In the down feed of a large grinder, a shaft links the worm that turns the feed screw with an electromagnetic clutch. All positions are distances from the column's middle plane. A sleeve with a 30 mm bore for an 8 mm key offers its length from 199 to 249 mm; the worm's own end fills the rest. The clutch's rotor, also 30 mm and keyed, sits at 690 to 736 mm. Two bushes of 30 mm bore, at 740 to 760 and 805 to 825 mm, carry a gear that stands still while the shaft turns at up to 870 rpm. A last bush in the gearbox lid supports the end at 830 to 850 mm. The shaft passes an 80 mm hole in the column. The clutch can pass 100 N m. Make six a year.

Torque is small here; position and fits decide the shape. The shaft is turned from C45 bar, 650 mm long, from 199 to 849 mm, so it ends 1 mm inside the last bush.

Between sleeve and rotor it is 42 mm thick. That leaves 6 mm shoulders at 249 and 690 mm, against which both parts are pressed, and ample room in the 80 mm hole. The two seats are 30.03 mm for a light press fit, each with a key seat 36 mm long and 4 mm deep. From 736 mm on, the shaft is 29.92 mm, so gear and lid bushes run with 0.08 mm of play.

At a key seat 26 mm of depth is left: 100 N m gives 29 MPa of shear, which is low for C45.

The part in OpenSCAD (millimetres):

```openscad
// Feed shaft. Couples the worm to the feed box's clutch.

$fn = 96;

eps = 0.01;
PLAY = 0.08;  // running fits, off the shaft
TIGHT = 0.03;  // press fits, on the shaft
WORM_BOX_HALF = 147;
CROSS_SHAFT_D = 42;
SHAFT_END = 50;
WORM_SLEEVE = [30, 55, 100];  // sleeve: bore, outside, length
SLEEVE_X = WORM_BOX_HALF + 2;
FEED_PAD_X = 575;
FEED_BOX_DEPTH = 255;
FEED_LID = 20;
HAND_SHAFT_D = 30;
FEED_GEAR_X = 760;
CLUTCH_LENGTH = 70;
ARMATURE = 24;

WORM_SHOULDER = SLEEVE_X + WORM_SLEEVE[2];
FEED_FACE_X = FEED_PAD_X + FEED_BOX_DEPTH + FEED_LID;
// shaft diameter, z of the middle, length
FEED_KEYS = [
    [WORM_SLEEVE[0], WORM_SHOULDER - SHAFT_END / 2, 36],
    [HAND_SHAFT_D, FEED_GEAR_X - (CLUTCH_LENGTH + ARMATURE) / 2, 36]
];
KEY_SIZE = [8, 7, 4];  // width, height, depth of the seat in the shaft

// A shaft from z = start through steps of [diameter, z of its end], with a lead-in at both ends.
module stepped(start, steps, lead = 1) {
    n = len(steps);
    first = steps[0][0] / 2;
    last = steps[n - 1][0] / 2;
    end = steps[n - 1][1];
    rotate_extrude()
        polygon(concat(
            [[0, start], [first - lead, start], [first, start + lead]],
            [for (i = [0 : n - 2]) each [
                [steps[i][0] / 2, steps[i][1]],
                [steps[i + 1][0] / 2, steps[i][1]]
            ]],
            [[last, end - lead], [last - lead, end], [0, end]]
        ));
}

module oval(length, width) {
    hull()
        for (side = [-1, 1])
            translate([side * (length - width) / 2, 0])
                circle(d = width);
}

// A key seat on the +x side of a shaft along z.
module key_seat(d, z, length) {
    translate([d / 2 - KEY_SIZE[2], 0, z])
        rotate([0, 90, 0])
            linear_extrude(KEY_SIZE[1])
                oval(length, KEY_SIZE[0]);
}

module make_keyed_shaft(keys, start, steps) {
    difference() {
        stepped(start, steps);
        for (key = keys)
            key_seat(key[0], key[1], key[2]);
    }
}

make_keyed_shaft(FEED_KEYS, WORM_SHOULDER - SHAFT_END, [
    [WORM_SLEEVE[0] + TIGHT, WORM_SHOULDER],
    [CROSS_SHAFT_D, FEED_GEAR_X - CLUTCH_LENGTH],
    [HAND_SHAFT_D + TIGHT, FEED_GEAR_X - ARMATURE],
    [HAND_SHAFT_D - PLAY, FEED_FACE_X - 1]
]);
```
